A tilting cradle hangs between two housings whose places are fixed by dowels. Castings vary in length, so a gap remains at each end between the cradle's cheek and the flange that carries it. This part fills that gap. At the drive end the bearing is fixed, so the shim sets where the cradle lies along its axis, and centres the platter that it carries. At the support end the bearing can slide, so the shim sets the gap between flange and housing, and with it the gap of the brake on that spindle and the squeeze on the wiper behind the flange.

- Gap: 0.15 to 0.45 mm, measured at assembly, to be filled to within 0.02 mm.
- Flange: flat face with a pilot of 99.96 mm in the middle. All screws and the torque dowel lie within the pilot.
- An O-ring groove in the same face starts at 157.3 mm diameter. The part must never reach into it.
- Load: steady clamping between two flat, machined faces. The dowel takes the torque.
- Some oil and coolant may reach it.
- Two per table, 400 a year.

Only the thickness does any work here, so the shim is a plain flat ring without holes. The screws and the dowel pass inside the pilot, and the clamped faces hold it.

It is laser-cut from spring steel shim stock, which is rolled to an even thickness and kept in steps of 0.02 mm. The fitter measures the gap and picks a ring; nothing has to be ground. The middle size is 0.3 mm. Burrs would hold the faces apart, so they are brushed off, and the ring is oiled against rust.

The hole is 100.3 mm, which slips over the 99.96 mm pilot with 0.17 mm of play all round. The outside is 156 mm. Even pushed fully to one side, the edge reaches a radius of 78.17 mm and stays 0.48 mm short of the O-ring's groove. Between those limits the ring is nearly as wide as it can be, so it supports the cheek far out from the axis.

The part in CadQuery (millimetres):

```python
"""Cheek shim. Picked to 0.02: the drive's centres the platter; the support's sets its flange's gap to the housing, and with it the brake's gap and the wiper's squeeze."""

import cadquery as cq

PILOT_D = 100
CHEEK_SHIM_T = 0.3
CHEEK_SHIM_D = 156
outer = CHEEK_SHIM_D
inner = PILOT_D + 0.3
thickness = CHEEK_SHIM_T

result = cq.Workplane("XY").circle(outer / 2).circle(inner / 2).extrude(thickness)
```
